Setters want to read how far the robot's carriage stands along its beam. The scale is on the sloping underside of a long grease catcher, and is read from the front and below. We need something on the carriage that shows against it, 300 a year.

The carriage plate's rear face is the mounting face, with two M3 threads one above the other, 12 mm apart. From the lower thread the plate's bottom edge is 7 mm down, and the catcher's lowest edge, a rounded bend, about 25 mm down. The catcher's outer lip lies 25 mm in front of the mounting face. Setting markers clipped to the lip come to within 18 mm of the mounting face, and must pass freely. There is no load beyond a knock from a sleeve.

Since the flag can hang straight down from the mounting face, a flat piece does the job without a bend. I laser-cut it from 2 mm DC01 and powder-coat it black.

A stem 12 mm wide carries two 3.4 mm holes for the M3 screws. Two screws, 12 mm apart, keep it from turning when a sleeve catches it. Below the plate's edge the stem runs into a flag 26 mm wide and 11 high, set off to one side. The flag ends 30 mm below the lower screw, so about 5 mm of it shows under the catcher from the front, and more from below. Its upright edges are the index.

Lying wholly behind the mounting face, it passes the markers with 18 mm to spare. Corners are rounded to 2 mm, because hands come near.

CAD program (CadQuery, mm):

```python
"""Pointer, drawn where it sits on the carriage: z is up and the front is toward -y. The mounting face is at y = -33.5, and the lower thread at x = -83, z = -7."""

import cadquery as cq

CLEAR = {3: 3.4, 4: 4.5, 5: 5.5, 6: 6.6, 8: 9, 10: 11, 16: 17.5}  # ISO 273, medium

SHEET = 2
BACK = -68.5
RAIL_SEAT = BACK - 2
BLOCK_H = 24
CARRIAGE_Y = (RAIL_SEAT + BLOCK_H, RAIL_SEAT + BLOCK_H + 13)
POINTER_OUTLINE = [(-89, 11), (-89, -16), (-81, -26), (-81, -37), (-55, -37), (-55, -26), (-62, -16), (-77, -16), (-77, 11)]
CORNER_RADIUS = 2
POINTER_SCREWS = [(-83, -7), (-83, 5)]

pointer = (
    cq.Workplane("XZ", origin=(0, CARRIAGE_Y[1], 0))
    .polyline(POINTER_OUTLINE)
    .close()
    .extrude(-SHEET)
    .edges("|Y")
    .fillet(CORNER_RADIUS)
    .pushPoints(POINTER_SCREWS)
    .hole(CLEAR[3])
)

result = pointer
```
